Five cables, a 17 mm bundle, run through the centre of a robot's forearm drive and twist there by 270° each way. They need a fixed lining between them and the spinning, greased parts.

Distances run forward from the rear face of the plate that holds the lining:

- Plate: 28 mm bore, 10 mm thick, entered from behind.
- Behind the plate, a cable clamp has a recess 37 mm across and 3.5 mm deep.
- From 15 to 92 mm, turning parts surround the lining with a 29 mm bore; some reach 4,200 rpm.
- At 77 to 84 mm, a 27 × 37 × 7 shaft seal turns on it at up to 315°/s.

The front end must come out clear of the turning parts. There is no load but the cables' rubbing. Make 12 a year.

The seal asks for a smooth 27 mm steel surface, and the turning parts leave 1 mm round that size. So the tube is C45 bar, turned to 27 mm and drilled to 23 mm. The 2 mm wall leaves 3 mm round the bundle for twisting.

It is held at one end only. A seat of 28.06 mm over 10 mm presses into the plate, and a collar 36 mm across and 3 mm thick stops it there and hides in the clamp's recess. Because the seat is larger than the tube, the seal's track passes through the plate untouched; a short taper joins the two.

The tube reaches 100 mm, 8 mm past the end of the narrow turning bore, so the cables leave it in the open. The front outer edge tapers to 24.5 mm over the last 3.5 mm, about 20° to the axis, to lead it through the seal. Seal makers ask for that diameter on a 27 mm shaft; a 0.6 mm chamfer would start at 25.8 mm, and the lip could fold or tear as it goes on. The bore is chamfered 1 mm at the rear but only 0.5 mm at the front, which leaves a flat 0.25 mm wide between chamfer and taper.

The model, in FreeCAD:

```python
"""J4 guide tube."""

import FreeCAD as App
import Part
from FreeCAD import Vector

J4_TUBE_LEAD = (24.5, 3.5)  # for the seal's lip: the front outer edge tapers to this diameter over this length
PRESS = 0.06
MOTOR_PLATE_T = 10
J4_TUBE = (27, 23)
J4_TUBE_L = 100
J4_TUBE_COLLAR = (36, 3)
J4_TUBE_SEAT = 28


def turned(points):
    """Revolves the section (radius, height) about the Z axis."""
    corners = [Vector(r, 0, z) for r, z in points]
    face = Part.Face(Part.makePolygon(corners + corners[:1]))
    return face.revolve(Vector(0, 0, 0), Vector(0, 0, 1), 360)


# the bore is chamfered by 1 at the collar and by 0.5 at the front
J4_TUBE_SECTION = [(J4_TUBE[1] / 2, -J4_TUBE_COLLAR[1] + 1), (J4_TUBE[1] / 2 + 1, -J4_TUBE_COLLAR[1]),
                   (J4_TUBE_COLLAR[0] / 2, -J4_TUBE_COLLAR[1]), (J4_TUBE_COLLAR[0] / 2, 0), ((J4_TUBE_SEAT + PRESS) / 2, 0),
                   ((J4_TUBE_SEAT + PRESS) / 2, MOTOR_PLATE_T), (J4_TUBE[0] / 2, MOTOR_PLATE_T + 2), (J4_TUBE[0] / 2, J4_TUBE_L - J4_TUBE_LEAD[1]),
                   (J4_TUBE_LEAD[0] / 2, J4_TUBE_L), (J4_TUBE[1] / 2 + 0.5, J4_TUBE_L), (J4_TUBE[1] / 2, J4_TUBE_L - 0.5)]

tube = turned(J4_TUBE_SECTION)

result = tube
Part.show(result)
```
